Every few years someone changes a battery cell through a window in a robot's connector panel, and the cover over that window must seal again each time, to IP54 against glaze mist and splashes. The window is 38 × 78 mm in flat 4 mm steel. Its cover is a flat steel plate, 62 × 94 × 3 mm with 8 mm corner radii, held by four M4 screws at x ±25 and y ±30 mm from the window's centre. What is wanted is the seal between the two, 300 a year. It must not reach into the window.

A seal over the full face would need about 62 × 94 − 38 × 78 = 2,860 mm² squeezed by four M4 screws. A band 6 mm wide round the cover's edge brings that down to about two thirds, so the same screws press it harder.

The band runs from the cover's outline, 62 × 94 mm, in to an opening of 50 × 82 mm. The screws stand right on that inner edge, so each gets an eye 10.5 mm across round its 4.5 mm hole. That puts 3 mm of rubber on the inner side of the screw, and the eye still ends 0.75 mm short of the window.

The material is NBR sheet, 1 mm thick, cut with a knife. The eyes hold the gasket on the screws while the cover is put back.

The model, in FreeCAD:

```python
"""Battery cover gasket."""

import math

import FreeCAD as App
import Part
from FreeCAD import Vector

GASKET_T = 1
GASKET_W = 6
HATCH_COVER = (62, 94, 3)
HATCH_SPOTS = [(x, y) for x in (-25, 25) for y in (-30, 30)]
CLEAR = {3: 3.4, 4: 4.5, 5: 5.5, 6: 6.6, 8: 9, 10: 11, 12: 13.5, 16: 18}


def rounded_plate(w, h, r):
    """A plate of the gasket's thickness, centred on the origin, with round corners."""
    plate = Part.makeBox(w, h, GASKET_T, Vector(-w / 2, -h / 2, 0))
    corners = [e for e in plate.Edges if e.BoundBox.ZLength > GASKET_T / 2]
    return plate.makeFillet(r, corners)


def band_gasket(w, h, r, spots, screw, eye):
    """A band round an opening, narrow enough for its screws to squeeze, with an eye at each."""
    band = rounded_plate(w + 2 * GASKET_W, h + 2 * GASKET_W, r + GASKET_W)
    band = band.cut(rounded_plate(w, h, r))
    eyes = []
    holes = []
    for x, y in spots:
        boss = Part.makeCylinder(eye / 2, GASKET_T, Vector(x, y, 0))
        # seam faces outward, inside the band
        boss.rotate(Vector(x, y, 0), Vector(0, 0, 1), math.degrees(math.atan2(y, x)))
        eyes.append(boss)
        holes.append(Part.makeCylinder(CLEAR[screw] / 2, GASKET_T + 2, Vector(x, y, -1)))
    return band.multiFuse(eyes).removeSplitter().cut(holes)


result = band_gasket(*(size - 2 * GASKET_W for size in HATCH_COVER[:2]), 2, HATCH_SPOTS, 4, 10.5)
Part.show(result)
```
